The front of a toy tank needs a bumper that looks like stepped metal and takes a crash of 100 N, straight back, 8 mm above the hull's rim. Measured from the midpoint between two screws in that rim, it stands on ears at 26 mm to each side, where ST2.2 screws rise 6.7 mm from below, and must hold down two deck forks lying on the ears, each 6 mm wide, 1.8 mm thick and reaching 0.6 mm ahead of its screw. Behind it are the deck's raised front, 62 mm wide and 7.6 mm high at 5.8 mm back, and the cab's nose, 8.4 mm back at 16 mm height and sweeping to 24 mm back at 37 mm to each side; track frames begin 38 mm out and rise 9 mm above the rim there. We build 100,000 a year, for use in water and sun.

Two small screws shouldn't take 100 N alone, so the crash needs a straight path into the deck. I put a level rib behind the face, 3.2 mm above the rim and 49 mm wide. It stops 0.2 mm short of the foot of the deck's raised front, which leans back 1.5°, so the gap at the rib's own height is nearly 0.3 mm: free at assembly, but in contact as soon as the face gives.

The piece is an ABS shell with walls of 2 mm, or 1.1 mm where the face is recessed deepest, moulded and sprayed silver. Its cavity draws off forward, so the steps of the face have sloping sides. Two pins from below form the screw pilots, 1.75 mm across.

Each screw boss is stepped. Its heel stands on the ear, and 1.8 mm higher its toe presses on the fork, with 0.2 mm of play in front of it. One screw thus clamps bumper, deck and hull. The wings sweep back beside the cab's nose, and the back is trimmed to leave 0.5 mm to the cab.

CAD program (build123d, mm):

```python
"""Bumper, in the hull's frame: x to the tank's left, y rearward, z up from the rim. The midpoint between its screws is at (0, -18.8, 0).

The facets and outlines of cab and bumper are given in the tank's level frame, in which the rim rises 5 degrees toward the tail; in_hull converts them.
"""

import math
from functools import cache
from build123d import *

WALL = 1.8
DRAFT = 1
FINE_DRAFT = 0.6  # on the bosses and the rib
LONG_SCREW = 9.5
PILOT = 1.75
RUN = 0.2
BRACE_T = 1.2
RIM_Z, TILT = 54, 5
HULL = Location((0, 0, RIM_Z), (TILT, 0, 0))
SIDEWAYS = Plane.YZ.location  # lays a piece's z along x


def in_hull(x, y, z):
    return (HULL.inverse() * Pos(x, y, z)).position


BUMPER_SCREWS = [(26, -18.8), (-26, -18.8)]
BUMPER_SEAT = 2.8
FORK_W, FORK_V = 6, -19.4  # the deck's two forks, which the bumper's bosses clamp to the hull's ears
HUMPS = [(31, -13, 178, 7.6), (31, 160, 188, 6), (16, 47, 96, 34)]
BROW, CHEEK, SHOULDER = (17.7, -9, 83.3), (19, -11, 77.6), (34.7, 3.7, 78)
FACE = [[(0, -9, 83.3), BROW, CHEEK], [(0, -11, 77.6), CHEEK, (0, -12.3, 69)]]
CORNER = [[BROW, CHEEK, SHOULDER], [CHEEK, SHOULDER, (37.5, 3.4, 68)]]
CHIN = [[(0, -11.9, 71.6), (19.9, -11.9, 71.6), (0, -11.75, 68)], [(23, -9.6, 69.6), (36, 2.9, 71.1), (23, -9.45, 65)]]
BUMPER_WALL = 1.8
BUMPER_TOP, BUMPER_FOOT, WING_ROOT, WING_KNEE, WING_TIP = (19.2, -20.6, 68.7), (29.6, -22.2, 53), (24.4, -20.7, 63.7), (37.8, -7.8, 67.8), (38.7, 1.2, 69.3)
BUMPER_FRONT = [(0, *BUMPER_TOP[1:]), BUMPER_TOP, BUMPER_FOOT]
BUMPER_MIDDLE = [BUMPER_FRONT, [(0, *BUMPER_TOP[1:]), BUMPER_TOP, (0, -14.6, 69.7)], [BUMPER_TOP, (19.8, -14.6, 69.7), BUMPER_FOOT],
                 [(0, -20.7, 67.8), (9, -20.7, 67.8), (0, -19.2, 68.95)]]
BUMPER_WINGS = [[(0, -20.5, 66), (9, -20.5, 66), (0, -21.8, 53)], [WING_ROOT, (29.6, -22, 53), (37.6, -8.3, 65)], [WING_ROOT, WING_KNEE, WING_TIP],
                [WING_KNEE, WING_TIP, (37.9, -7.8, 60)], [(0, -20, 67.5), (9, -20, 67.5), (0, 2, 70)]]
BUMPER_HEM = [(-30, 52), (-20.3, 53), (-9, 62.6), (1.5, 64.4), (1.5, 90), (-30, 90)]
BUMPER_RECESS, BUMPER_STEPS = (24, 15.5, 52, 64.6, 0.9), [(24.5, 20, 52.8, 59.2, 0.55), (10.3, 8.3, 59, 62.2, 0.35), (13.9, 10, 52.4, 57, 0.1)]
BUMPER_LIP = (19.3, 22.3, 50.5, 53.2, 1.3)
BUMPER_RIB_W, BUMPER_GAP = 3.2, 0.2  # a rib behind the face, which a crash presses against the deck


def rect(x0, y0, x1, y1, r=0):
    """A rectangle's outline; with r, rounded."""
    corners = [(x0 + r, y0 + r), (x1 - r, y0 + r), (x1 - r, y1 - r), (x0 + r, y1 - r)]
    return [(*c, r) for c in corners] if r else corners


def grown(outline, by):
    """An anticlockwise outline of corners or wheels, moved outward."""
    if len(outline[0]) == 3:
        return [(x, y, r + by) for x, y, r in outline]
    out = []
    for a, b, c in zip(outline[-1:] + outline, outline, outline[1:] + outline[:1]):
        p, q = (Vector(n[1] - m[1], m[0] - n[0]).normalized() for m, n in ((a, b), (b, c)))
        out.append(tuple(Vector(b) + (p + q) * (by / (1 + p.dot(q))))[:2])
    return out


def wraps(wheels):
    """For a band round these wheels: the angles at which it meets and leaves each."""
    leave = [math.atan2(b[1] - a[1], b[0] - a[0]) - math.acos((a[2] - b[2]) / math.dist(a[:2], b[:2])) for a, b in zip(wheels, wheels[1:] + wheels[:1])]
    return [(m, m + math.copysign((n - m) * math.copysign(1, w[2]) % math.tau, w[2])) for w, m, n in zip(wheels, leave[-1:] + leave, leave)]


def loop(outline, z=0):
    if len(outline[0]) == 2:
        return Wire.make_polygon([(*p, z) for p in outline])
    arcs = [[(x + r * math.cos(t), y + r * math.sin(t), z) for t in (m, (m + n) / 2, n)] for (x, y, r), (m, n) in zip(outline, wraps(outline))]
    return Wire([e for a, b in zip(arcs, arcs[1:] + arcs[:1]) for e in (Edge.make_three_point_arc(*a), Edge.make_line(a[2], b[0]))])


def lofted(sections):
    """A loft with flat faces through sections of as many corners each."""
    rings = [[Vector(p) for p in section] for section in sections]
    panels = [rings[0], rings[-1]]
    for low, high in zip(rings, rings[1:]):
        for a, b, c, d in zip(low, low[1:] + low[:1], high[1:] + high[:1], high):
            panels += [[a, b, c, d]] if abs((b - a).cross(c - a).normalized().dot(d - a)) < 1e-8 else [[a, b, c], [a, c, d]]
    return Solid(Shell([Face(Wire.make_polygon(panel)) for panel in panels]))


def prism(outline, z0, z1, draft=DRAFT):
    """A drafted extrusion: true at z0, narrowing toward z1."""
    ends = (outline, z0), (grown(outline, -abs(z1 - z0) * math.tan(math.radians(draft))), z1)
    if len(outline[0]) == 3:
        return Solid.make_loft([loop(*end) for end in ends], ruled=True)
    return lofted([[(*p, z) for p in corners] for corners, z in ends])


def peg(at, d, z0, z1, draft=DRAFT):
    """A drafted boss or a core pin: d at z0, narrowing toward z1."""
    plane, length = Plane((*at, z0), x_dir=(1, 0, 0), z_dir=(0, 0, z1 - z0)), abs(z1 - z0)
    if not draft:
        return Solid.make_cylinder(d / 2, length, plane)
    return Solid.make_cone(d / 2, d / 2 - length * math.tan(math.radians(draft)), length, plane)


def hole(at, d, z0, z1):
    return peg(at, d, z0, z1, 0)


def twin(shape):
    return [shape, shape.mirror(Plane.YZ)]


def facet(corners, inside=(0, 60, 80)):
    """The plane through three corners, in the hull's frame, facing away from inside."""
    a, b, c = (in_hull(*p) for p in corners)
    normal = (b - a).cross(c - a).normalized()
    return Plane(a, x_dir=b - a, z_dir=normal if normal.dot(a - in_hull(*inside)) > 0 else -normal)


def faceted(facets, inside, wall=0, beyond=None):
    """The symmetric block that these facets bound, less a wall; beyond keeps only what lies further out than that x, on the left."""
    block = Solid.make_box(160, 340, 200, Plane((-80, -80, -80)))
    for corners in facets:
        plane = facet(corners, inside).offset(-wall)
        block = block.split(plane, Keep.BOTTOM)
        if abs(plane.z_dir.X) > 1e-6 and beyond is None:
            block = block.split(Plane((-plane.origin.X, plane.origin.Y, plane.origin.Z), z_dir=(-plane.z_dir.X, plane.z_dir.Y, plane.z_dir.Z)), Keep.BOTTOM)
    return block if beyond is None else block.split(Plane.YZ.offset(beyond), Keep.TOP)


def across(outline, half=70):
    """A side outline (y, z) drawn right across, in the hull's frame."""
    return SIDEWAYS * prism([tuple(in_hull(0, *p))[1:] for p in outline], -half, half, 0)


def laid_on(plane, points, way):
    """Points dropped along way onto a facet, as an anticlockwise outline in that facet's plane."""
    way = in_hull(*way) - in_hull(0, 0, 0)
    spots = [in_hull(*p) for p in points]
    flat = [tuple(plane.to_local_coords(p + way * ((plane.origin - p).dot(plane.z_dir) / way.dot(plane.z_dir))))[:2] for p in spots]
    return flat if sum(a[0] * b[1] - a[1] * b[0] for a, b in zip(flat, flat[1:] + flat[:1])) > 0 else flat[::-1]


def sunk(plane, outline, depth, bevel):
    """A bevelled recess in a facet; outline is its floor."""
    return plane * prism(outline, -depth, 0.3, -bevel)


CABIN_MIDDLE = (0, 60, 80)


def bumper_blocks(wall=0):
    return faceted(BUMPER_MIDDLE, (0, 0, 55), wall).fuse(*twin(faceted(BUMPER_WINGS, (20, 0, 55), wall, 15)))


def panel(low, high, z0, z1):
    """A trapezium on the bumper's face."""
    return laid_on(facet(BUMPER_FRONT), [(-low, 0, z0), (low, 0, z0), (high, 0, z1), (-high, 0, z1)], (0, 1, 0))


def bumper_lip():
    low, high, z0, z1, proud = BUMPER_LIP
    sections = (panel(low - 0.2, high - 0.2, z0 + 0.4, z1 + 0.45), -BUMPER_WALL), (panel(low, high, z0, z1), -0.01), (grown(panel(low, high, z0, z1), -proud / 3), proud)
    return facet(BUMPER_FRONT) * lofted([[(*p, z) for p in outline] for outline, z in sections])


@cache
def bumper_skin():
    front = facet(BUMPER_FRONT)
    with BuildPart() as skin:
        add(bumper_blocks())
        add(sunk(front, grown(panel(*BUMPER_RECESS[:4]), -0.4), BUMPER_RECESS[4], 25), mode=Mode.SUBTRACT)
        add([front * prism(panel(*step[:4]), -1.2, -step[4], 25) for step in BUMPER_STEPS])
    return skin.part


def behind_bumper():
    return faceted([FACE[1], CORNER[1], *CHIN], CABIN_MIDDLE, -0.5)


with BuildPart() as bumper:
    add(bumper_skin())
    add(bumper_blocks(BUMPER_WALL + 0.2), mode=Mode.SUBTRACT)
    add(across(BUMPER_HEM), mode=Mode.INTERSECT)
    add(bumper_lip())
    add(behind_bumper(), mode=Mode.SUBTRACT)
    # bosses, whose heels stand on the hull's ears and whose toes clamp the deck's forks
    for x, v in BUMPER_SCREWS:
        add(Plane.XZ * prism(rect(x - FORK_W / 2 - 0.1, -0.04, x + FORK_W / 2 + 0.1, 8.6), -v + 4.5, -v - 2.8, FINE_DRAFT) & bumper_blocks(0.01))
        add(Plane.XZ * prism(rect(x - FORK_W / 2 - RUN, -1, x + FORK_W / 2 + RUN, WALL), -FORK_V + RUN, -v - 4, 0), mode=Mode.SUBTRACT)
    x, v = BUMPER_SCREWS[0]
    rib = prism(rect(1.5 - x, BUMPER_RIB_W - BRACE_T / 2 - 0.1, x - 1.5, BUMPER_RIB_W + BRACE_T / 2 + 0.1), -v + 2, -HUMPS[0][1] + BUMPER_GAP, FINE_DRAFT)
    add(Plane.XZ * rib & bumper_blocks(BUMPER_WALL - 0.2))
    add([hole(at, PILOT, -1, LONG_SCREW - BUMPER_SEAT + 0.5) for at in BUMPER_SCREWS], mode=Mode.SUBTRACT)

result = bumper.part
```
